Eight small rollers make up the rim of a mecanum wheel, and this is the part of each that touches the floor.

- The wheel is 60 mm across and must roll smoothly, without a bump from one roller to the next.
- Each roller's axis passes 23.5 mm from the wheel's axis, at 45 degrees to it; the rollers are 45 degrees apart.
- It sits on an aluminium tube, 6 mm across and 29.3 mm long, and must never slip or creep on it.
- Thrust washers, 6 mm across, rub on the tube's ends. The fixed supports are 30.6 mm apart.
- One roller at a time carries 41 N, or 82 N when the base rocks, on smooth indoor floors, and needs grip without marked flattening.
- 64,000 a year.

Grip calls for rubber, and the load on one small roller calls for a hard one: natural rubber of 80 Shore A. It is pressed and cured on the primed tube, so the bond holds it and nothing has to be pushed on.

The outline follows from the wheel. For a 60 mm circle cut by an axis at 45 degrees, the roller must be 13 mm across at its middle and fall to about 9 mm at its ends. One arc through three points of that curve is close enough. The rubber is 3.5 mm thick at the middle and about 1.5 mm at the ends.

It is 28.8 mm long, which leaves 0.25 mm of tube bare at each end, so the washers rub on metal. With 0.5 mm rounded ends each roller covers about 42 of its 45 degrees. The wheel dips only 0.01 mm between rollers.

The mould parts round the middle. The trimmed seam is a groove 0.1 mm deep, so no flash stands proud.

CAD program (CadQuery, mm):

```python
"""Roller tread. A barrel whose outline, at 45 degrees, makes the wheel round."""

from math import cos, hypot, radians, sin, tan
import cadquery as cq

WHEEL_D = 60
ROLLERS, ROLLER_ANGLE, ROLLER_D = 8, 45, 13
SEAM_W, SEAM_DEPTH = 0.5, 0.1  # the trimmed parting line round the tread's middle
AXLE_R = (WHEEL_D - ROLLER_D) / 2
TAB_REACH = 15.3  # the roller's middle to each fixed support
ROLLER_PLAY = 0.15
WASHER = (2.7, 6, 0.5)
SLEEVE_L = 2 * TAB_REACH
CORE_D = 6
CORE_PROUD = 0.25
CORE_L = SLEEVE_L - 2 * (WASHER[2] + ROLLER_PLAY)
TREAD_L = CORE_L - 2 * CORE_PROUD


def tread_point(angle):
    """Radius and place along the axle of the point that meets the floor when the wheel has turned so far."""
    u, slant = radians(angle), radians(ROLLER_ANGLE)
    along = AXLE_R * cos(slant) ** 2 / sin(slant) * tan(u) + WHEEL_D / 2 * sin(slant) * sin(u)
    return hypot(cos(slant) * tan(u), 1) * (WHEEL_D / 2 * cos(u) - AXLE_R), along


r, z = tread_point(180 / ROLLERS)
profile = (
    cq.Sketch()
    .arc((r, -z), tread_point(0), (r, z))
    .segment((r, z), (CORE_D / 2, z))
    .segment((CORE_D / 2, z), (CORE_D / 2, -z))
    .segment((CORE_D / 2, -z), (r, -z))
    .assemble()
    .rect(2 * ROLLER_D, TREAD_L, mode="i")
    .polygon(
        [
            (ROLLER_D / 2 - SEAM_DEPTH, 0),
            (ROLLER_D / 2 + SEAM_DEPTH, -SEAM_W),
            (ROLLER_D / 2 + SEAM_DEPTH, SEAM_W),
            (ROLLER_D / 2 - SEAM_DEPTH, 0),
        ],
        mode="s",
    )
)
tread = (
    cq.Workplane("XZ")
    .placeSketch(profile)
    .revolve(360, (0, 0), (0, 1))
    .faces("|Z")
    .edges(cq.selectors.RadiusNthSelector(-1))
    .fillet(0.5)
)

result = tread
```
